Working air for the far chamber of a double-diaphragm acid pump has to cross from one polypropylene head to the other through the PTFE body between them, 500 pumps a year. Taking one joint between head and body as zero, the body's hole is 12.2 mm wide and 106 mm long, and a 12.2 mm socket goes 8 mm into the head at either end, with an O-ring of 11.8 x 1.9 mm in a gland 15.1 mm wide and 2.5 mm deep right at each joint; 8 and 9 mm drillings carry the air on. The line sees 0 to 4.1 bar up to 306 times a minute, or 2 bar when the body is at 100 °C, acid vapour may seep through the PTFE, and the heads are pushed on over the line's ends and rings.

A separate tube keeps the pulsing air off the joints between body and heads. PFA stands the vapour and comes as extruded tube, so the part is only cut to length and its ends are turned.

The outside is 12 mm, which squeezes each 1.9 mm O-ring to 1.55 mm in its gland. The 9 mm bore has 64 mm², more than the 50 mm² of the 8 mm drillings. That leaves a 1.5 mm wall, stressed by 0.41 x 9 / (2 x 1.5) = 1.2 MPa.

The socket floors are 122 mm apart and the tube is 121.5 mm long. From 20 to 100 °C it grows 121.5 x 80 x 0.00013 = 1.3 mm, but the PTFE body grows 1.1 mm as well, so the 0.5 mm of play is enough and the tube does not push the heads apart.

Each end tapers at 20 degrees over 1.5 mm, down to 10.9 mm. It therefore enters the 11.8 mm ring freely and then spreads it. The taper's edge is rounded to 1 mm, because a sharp one could cut the rubber.

CAD program (OpenSCAD, mm):

```openscad
// Power tube.

$fn = 96;

BODY_W = 106;
LEAD_ANGLE = 20;
LEAD_L = 1.5;
LEAD_R = 1;
LEAD_TAPER = 2 * tan(LEAD_ANGLE);  // on the diameter
POWER_D = 12;
POWER_BORE = 9;
TUBE_IN = 8;
TRANSFER_L = BODY_W + 2 * TUBE_IN - 0.5;

tip = POWER_D - LEAD_TAPER * LEAD_L;

// Points of an arc about c, from angle a0 to a1.
function arc(c, r, a0, a1, steps = 8) =
    [for (i = [0:steps])
        let (a = a0 + (a1 - a0) * i / steps)
        c + r * [cos(a), sin(a)]];

// A tube about Z with a tapered lead at each end, rounded into the outside.
// Z = 0 is the end that stands on a socket's floor; the joint between head and body is at z = 8.
module power_tube() {
    round_x = POWER_D / 2 - LEAD_R;
    round_z = LEAD_L + LEAD_R * tan(LEAD_ANGLE / 2);

    rotate_extrude()
        polygon(concat(
            [[POWER_BORE / 2, 0], [tip / 2, 0]],
            arc([round_x, round_z], LEAD_R, -LEAD_ANGLE, 0),
            arc([round_x, TRANSFER_L - round_z], LEAD_R, 0, LEAD_ANGLE),
            [[tip / 2, TRANSFER_L], [POWER_BORE / 2, TRANSFER_L]]
        ));
}

power_tube();
```
